Design the sliding sleeve that carries a manikin's chest during compressions. Sizes in mm, measured down from the underside of the chest plate.

The plate is screwed on top with two M5 screws, 15 from the centre. A fixed 16 mm post stands inside the sleeve. Two bronze bushes, 20 outside and 20 long, run on it; the upper one stands 3 proud to centre the plate. A 6 × 32 pin crosses the sleeve at 24, at right angles to the line of the two screws, and runs in the post's slot. A coil spring, 50 outside and 40 inside, pushes up under the sleeve's head, starting at 3. The fixed stop lies 142 below the plate at rest, and the stroke is 60.

Hands press with up to 600 N, as far as 40 off the axis, about 100 times a minute. The sleeve must not jam or rub the spring. Output: 200 a year.

Jamming comes from the tilting moment, so the bushes go as far apart as the length allows. The stop at 142 less the 60 stroke gives a sleeve of 82 mm, and bush centres 64.5 mm apart. Then 600 N at 40 mm loads each bush with 24 / 0.0645 = 372 N, or 1.2 MPa on 16 × 20 mm.

All main faces are round and share one axis, so it is turned from aluminium 6061-T6. One reamed 20 mm bore takes both bushes and keeps them in line.

The head is a 54 mm flange, 3 mm thick, that seats the spring. Under it a 39 mm hub centres the spring and gives the M5 threads enough metal: 2 mm outside them and 2.5 toward the bore. Below the hub the sleeve is 34 mm, which leaves 3 mm to the coils. The pin is 2 mm shorter than that, so its ends stay inside.

The lower end lands on the stop as a flat ring.

CAD program (build123d, mm):

```python
"""Plunger. Its head lies under the chest plate at z = 0, and seats the spring; z points down."""

from build123d import *

ADD = Mode.ADD
CUT = Mode.SUBTRACT
COMPRESSION = 60
PLATE = 4
FLOOR = -83
CHASSIS_TOP = FLOOR + PLATE
CHEST_PLATE_Z = 72
SPRING_D = 50
SEAT = 6
CAP_FLANGE, CAP_HUB, CAP_HOLES, SPRING_PILOT = 3, 14, (-15, 15), 39  # the plunger's head
POST_STOP = SEAT + 3
PLUNGER_D = 34
PLUNGER_PIN = 24
PLUNGER = CHEST_PLATE_Z - COMPRESSION - CHASSIS_TOP - POST_STOP
GUIDE_D = 20
RIB_PIN = 6


def rod(d, start, end, mode=ADD):
    """A feature: a round boss, or with CUT a hole, from point to point."""
    along = Vector(end) - Vector(start)
    add(Solid.make_cylinder(d / 2, along.length, Plane(start, z_dir=along)), mode=mode)


def outline(*corners, r=0):
    with BuildSketch() as sketch:
        area = sum(a[0] * b[1] - a[1] * b[0] for a, b in zip(corners, corners[1:] + corners[:1]))
        Polygon(*(corners if area > 0 else corners[::-1]), align=None)
        if r:
            fillet(sketch.vertices(), r)
    return sketch.sketch


def turned(profile, bore=0):
    """A round piece from its outer profile (radius, z), with z rising."""
    with BuildPart() as part:
        revolve(Plane.XZ * outline((bore / 2, profile[0][1]), *profile, (bore / 2, profile[-1][1])), Axis.Z)
    return part.part


rim, pilot, r = SPRING_D / 2 + 2, SPRING_PILOT / 2, PLUNGER_D / 2
with BuildPart() as part:
    add(turned(((rim, 0), (rim, CAP_FLANGE), (pilot, CAP_FLANGE), (pilot, CAP_HUB + 5), (r, CAP_HUB + 6), (r, PLUNGER - 1), (r - 1, PLUNGER)), GUIDE_D))
    rod(RIB_PIN, (0, -rim, PLUNGER_PIN), (0, rim, PLUNGER_PIN), CUT)
    for x in CAP_HOLES:
        rod(5, (x, 0, 0), (x, 0, CAP_HUB), CUT)
        rod(4.2, (x, 0, 0), (x, 0, CAP_HUB + 2), CUT)

result = part.part
```
